Your part is the closing disc of a 2 inch butterfly valve, with whatever carries it and turns it. Positions are along the stem axis from the pipe axis.

A rubber seat surrounds it: bore 47.9 mm with a ridge at 47.4 mm, and flat pads 22 mm either side. Each pad wants 0.5 mm of squeeze. The seat's stem holes have 12 mm beads; it can stretch over a stem.

Bearings of 13 mm bore run from 32 to 45.5 mm on the handle side and 32 to 40.65 mm on the other, where the body closes at 47 mm.

The handle occupies 46 to 65 mm. Its hole is 10 × 13 mm, the long side in line with the handle, which lies along the pipe when open. An M5 × 12 screw and a 1.6 mm washer hold it.

Pressure is 10 bar from either side, torque 16 N m. Open, 60% of the 47.5 mm passage must stay free. Water to 95 °C; 200 a year.

Disc and stems are one piece of 316 stainless steel, so no joint sits in the flow. Sphere and stems are turned in one chucking, then the faces are milled.

The 48.4 mm sphere overlaps the seat's ridge by 1.0 mm, and its edges are rounded 1.5 mm to wipe into the rubber. Hub faces at 22.5 mm give each pad its 0.5 mm squeeze.

The disc is 6 mm thick in the middle, which leaves about 70% of the passage free. At 10 bar it bends at 0.92 kN × 28.5 mm / 290 mm³ = 90 MPa, against a yield near 205 MPa.

The stems are 12.9 mm, with 0.1 mm of play in the bearings. Drive flats 9.92 mm apart are parallel to the faces, so each is milled in its face's set-up. They start at 46 mm, leaving shoulders for the handle. The stem ends at 64.5 mm, 0.5 mm short, so the washer clamps the handle.

The model, in CadQuery:

```python
"""Disc. Centre at the origin, long stem toward -y, faces toward +x and -x."""

import math

import cadquery as cq

FLAT_Y = 45
LEVER_T = 19
LEVER_Y = FLAT_Y + 1                          # the handle's back, clear of the paint on the body's flat at FLAT_Y
DISC_D, DISC_T, RIM_R = 48.4, 6, 1.5          # the rim is a zone of a sphere
HUB_Y, RAMP_Y, SCOOP_R = 22.5, 13, 8          # hub faces, and the 45 degree ramps up to them
STEM_D, STEM_FLATS, STEM_EDGE, ROOT_R = 12.9, 9.92, 0.8, 1
LONG_STEM, SHORT_STEM = LEVER_Y + LEVER_T - 0.5, 41                   # from the disc's centre
TAP_DRILL, TAP_DEPTH, TAP_HOLE_DEPTH, TAP_MOUTH = 4.2, 13, 16, 5.6    # M5 for the lever screw
SCREW_D = 5

stem_r = STEM_D / 2
hub_r = math.sqrt((DISC_D / 2) ** 2 - HUB_Y ** 2)

disc = (
    cq.Workplane("XY")
    .moveTo(0, -LONG_STEM)
    .lineTo(stem_r - STEM_EDGE, -LONG_STEM)
    .lineTo(stem_r, -LONG_STEM + STEM_EDGE)
    .lineTo(stem_r, -HUB_Y - ROOT_R)
    .tangentArcPoint((ROOT_R, ROOT_R))
    .lineTo(hub_r, -HUB_Y)
    .threePointArc((DISC_D / 2, 0), (hub_r, HUB_Y))
    .lineTo(stem_r + ROOT_R, HUB_Y)
    .tangentArcPoint((-ROOT_R, ROOT_R))
    .lineTo(stem_r, SHORT_STEM - STEM_EDGE)
    .lineTo(stem_r - STEM_EDGE, SHORT_STEM)
    .lineTo(0, SHORT_STEM)
    .close()
    .revolve(360, (0, 0, 0), (0, 1, 0))
)

rise = DISC_D / 2
scoop = (
    cq.Workplane("XY")
    .polyline([
        (DISC_T / 2, RAMP_Y),
        (DISC_T / 2, -RAMP_Y),
        (DISC_T / 2 + rise, -RAMP_Y - rise),
        (DISC_T / 2 + rise, RAMP_Y + rise),
    ])
    .close()
    .extrude(DISC_D, both=True)
    .edges("|Z and <X")
    .fillet(SCOOP_R)
)
disc = disc.cut(scoop).cut(scoop.mirror("YZ"))

# the scoops' outlines on the sphere, clear of the hub's own edges
disc = (
    disc.edges()
    .filter(lambda e: abs(e.positionAt(0.5).Length - DISC_D / 2) < 0.01
            and abs(e.positionAt(0.5).y) < HUB_Y - 1)
    .fillet(RIM_R)
)

# flats for the lever
flats = (
    cq.Workplane("XZ")
    .workplane(offset=LEVER_Y)
    .rarray(STEM_FLATS + STEM_D, 1, 2, 1)
    .rect(STEM_D, 2 * STEM_D)
    .extrude(LEVER_T)
)
disc = disc.cut(flats)

disc = (
    disc.copyWorkplane(cq.Workplane("XZ", origin=(0, -LONG_STEM, 0)))
    .pushPoints([(0, 0)])
    .cskHole(SCREW_D, TAP_MOUTH, 90, TAP_DEPTH)
    .pushPoints([(0, 0)])
    .hole(TAP_DRILL, TAP_HOLE_DEPTH)
)

result = disc
```
